Everything that circles the tube on an orbital welding head rides on one piece, fixed to a spindle end 22.98 mm across and 14 mm long with a flat 10.8 mm from its axis, which drives it with up to 19 N m. Measured forward from the spindle's shoulder, sideways and up from its axis, it holds a 30 mm square camera centred on the axis (M3 threads at 107 and 117 mm), a slide with its underside at the same level (M4 at 32 and 88 mm, 24 mm aside), a spool post under it at 55 mm (M5), a wire feeder on a face 38 mm aside (M4 screws at 20 and 46 mm, 19 mm down) and a shield disc on its back (M4 screws at (±16.5, ±9)). The spindle's flat is 8 mm long, midway along its end, and faces away from the slide and the feeder. Hoses leave the spindle's 18 mm bore forward, it works near the arc, and 300 are needed a year.

Camera and slide both stand 15 mm under the axis, so one flat shelf can carry them, with a hub at its back end. The shelf begins right where the spindle ends, and the hoses come out into free space.

The hub is 14 mm long with a 23 mm bore. A 3.4 mm slit from its top lets an M5 screw close it on the spindle without marking it. A grub screw on the flat sets the angle and backs up the clamp; with both loosened, the carrier comes off.

The shelf is 8 mm thick, which leaves 2 mm on each side of the feeder's M4 threads in its edge. The spool post's screw is countersunk, so its head stays out of the way of what lies on top.

Hub and shelf in one piece need no joint that could shift the torch. They are milled from a 6061 block, 138 by 60 by 45 mm, then tumbled and anodised black, which also cuts glare for the camera.

CAD program (FreeCAD, mm):

```python
"""Torch carrier: x runs forward, y sideways and z up. The spindle's shoulder is at x = 152, its axis at y = 0, z = -101."""

import FreeCAD as App
import Part
from FreeCAD import Vector

SPINDLE_Z = -101
LEAD_IN = 0.5
PITCH = {3: 0.5, 4: 0.7, 5: 0.8, 6: 1, 8: 1.25, 10: 1.5, 12: 1.75, 16: 2}  # ISO 261
CLEAR = {3: 3.4, 4: 4.5, 5: 5.5, 6: 6.6, 8: 9, 10: 11, 12: 13, 16: 18}  # ISO 273
DRILL_POINT = 0.3  # of the diameter, at 118 degrees
X, Y, Z = Vector(1, 0, 0), Vector(0, 1, 0), Vector(0, 0, 1)


def grid(us, vs):
    return [(u, v) for u in us for v in vs]


def bore(at, way, d, depth):
    """A fine-bored seat with a lead-in: H7 at a whole size."""
    return [
        Part.makeCylinder(d / 2, depth, at, way),
        Part.makeCone(d / 2 + LEAD_IN, d / 2, LEAD_IN, at, way),
    ]


def drill(at, way, d, depth):
    return Part.makeCylinder(d / 2, depth, at, way)


def countersink(at, way, size):
    return Part.makeCone(1.12 * size, 0, 1.12 * size, at, way)  # ISO 10642


def tap(at, way, size, depth):
    """A threaded hole with its pilot hole, which runs two pitches deeper."""
    pitch = PITCH[size]
    core = round(size - pitch + 0.01, 1)
    deep = depth + 2 * pitch
    thread = Part.makeCylinder(size / 2, depth, at, way)
    pilot = Part.makeCylinder(core / 2, deep - depth, at + way * depth, way)
    point = Part.makeCone(core / 2, 0, DRILL_POINT * core, at + way * deep, way)
    return thread.multiFuse([pilot, point])


CARRIER_SEAT = 23
CARRIER_X = 152
CARRIER_END = 290
HUB_X = 166
GRUB_X = 159
SHELF_LOW, SHELF_Z, SHELF_SIDE, CARRIER_SIDE, CARRIER_TOP = -124, -116, 38, -22, -79
DISC_HOLES = grid((-16.5, 16.5), (-9, 9))
SLIT_W, PINCH_Z = 3.4, -84
SLIDE_AT = (221, 24)
SLIDE_SCREWS, CAMERA_SCREWS, FEEDER_SCREWS = grid((184, 240), SLIDE_AT[1:]), grid((259, 269), (0,)), grid((172, 198), (-120,))
SPOOL_AT = Vector(207, 0, SHELF_Z)

carrier = Part.makeBox(
    CARRIER_END - CARRIER_X,
    SHELF_SIDE - CARRIER_SIDE,
    CARRIER_TOP - SHELF_LOW,
    Vector(CARRIER_X, CARRIER_SIDE, SHELF_LOW),
)
carrier = carrier.makeFillet(3, [e for e in carrier.Edges if e.BoundBox.ZLength > 1])

cuts = [
    # above the shelf
    Part.makeBox(144, 100, CARRIER_TOP - SHELF_Z + 1, Vector(HUB_X, -42, SHELF_Z)),
    drill(SPOOL_AT, -Z, CLEAR[5], 8),
    countersink(SPOOL_AT, -Z, 5),
    # the slit that lets the hub pinch the spindle
    Part.makeBox(HUB_X - CARRIER_X + 8, SLIT_W, 12.5, Vector(CARRIER_X - 4, -SLIT_W / 2, CARRIER_TOP - 11.5)),
]
cuts += [drill(Vector(x, y, SHELF_LOW), Z, CLEAR[4], 8) for x, y in SLIDE_SCREWS]
cuts += [drill(Vector(x, y, SHELF_LOW), Z, CLEAR[3], 8) for x, y in CAMERA_SCREWS]
cuts += bore(Vector(CARRIER_X, 0, SPINDLE_Z), X, CARRIER_SEAT, 14.5)
cuts += [tap(Vector(CARRIER_X, y, SPINDLE_Z + z), X, 4, 8) for y, z in DISC_HOLES]
cuts += [
    drill(Vector(GRUB_X, CARRIER_SIDE, PINCH_Z), Y, CLEAR[5], -CARRIER_SIDE - 1),
    tap(Vector(GRUB_X, SLIT_W / 2, PINCH_Z), Y, 5, 13),
    tap(Vector(GRUB_X, CARRIER_SIDE, SPINDLE_Z), Y, 5, 13),
]
cuts += [tap(Vector(x, SHELF_SIDE, z), -Y, 4, 9) for x, z in FEEDER_SCREWS]

for cut in cuts:
    carrier = carrier.cut(cut)

result = carrier
Part.show(result)
```
